- A large cast-aluminium crank in a robot's levelling linkage turns on a slim ball bearing. This piece keeps the bearing's outer ring in the crank.
- Outer ring: 273.05 mm outside, 266 mm inside. The inner ring, 261 mm outside, turns against it and must stay free.
- Datum: the floor of a 313 mm round recess in the crank, concentric with the bearing. The outer ring's face stands 0.2 mm above this floor.
- The crank is solid under the floor, so threads may go anywhere between the bearing and the recess's edge.
- The face of the forearm's hub passes 13 mm above the floor. Nothing may touch it.
- Load: a tilting moment of 0.4 kN m on the bearing, from the links.
- 400 a year; damp, dusty air.

The ring must press on a bearing race only 3.5 mm wide and leave room for a hub that turns close above. It is laser-cut from 8 mm S355, then drilled, countersunk and blackened.

- **Bore:** 267.05 mm covers 3 mm of the outer race and clears the inner one by 3 mm all round.
- **Outside:** 312 mm, a loose fit in the recess, since the ring locates nothing.
- **Nip:** the race stands 0.2 mm proud, so the ring meets it before it meets the floor, and the screws clamp the bearing.
- **Screws:** eight M6 on a 295 mm circle. The tilting moment lifts the race, at 270 mm, with at most 4 × 400 / (8 × 0.27) = 0.74 kN per screw. The tightened ring heels on the floor at its outer edge, 21 mm from the race and 8.5 mm from the screws, so one screw bears up to 0.74 × 21 / 8.5 = 1.8 kN. A countersunk M6 of grade 10.9 clamps with about 11 kN, so it holds.
- **Heads:** countersunk. A 6 mm cap head on the 8 mm ring would reach 14 mm and hit the hub; flush heads leave about 5 mm.

The part in CadQuery (millimetres):

```python
"""Clamp ring. Its z = 0 is the face that lies on the bearing's outer ring, 0.2 above the recess's floor; z points out of the recess, toward the hub."""

import cadquery as cq

SLIM_OD = 273.05
CLAMP_RING_OD = 312
CLAMP_RING_T = 8

SCREW_D = 6
SCREW_CLEARANCE = 6.6
SCREW_SINK = 2.24 * SCREW_D + 0.1
SCREW_CIRCLE_R = 147.5
SCREW_COUNT = 8

result = (
    cq.Workplane("XY")
    .circle(CLAMP_RING_OD / 2)
    .circle((SLIM_OD - 6) / 2)
    .extrude(CLAMP_RING_T)
    .faces(">Z")
    .workplane(origin=(0, 0, CLAMP_RING_T))
    # spread evenly, half a step off x
    .polarArray(SCREW_CIRCLE_R, 180 / SCREW_COUNT, 360, SCREW_COUNT)
    .cskHole(SCREW_CLEARANCE, SCREW_SINK, 90)
)
```
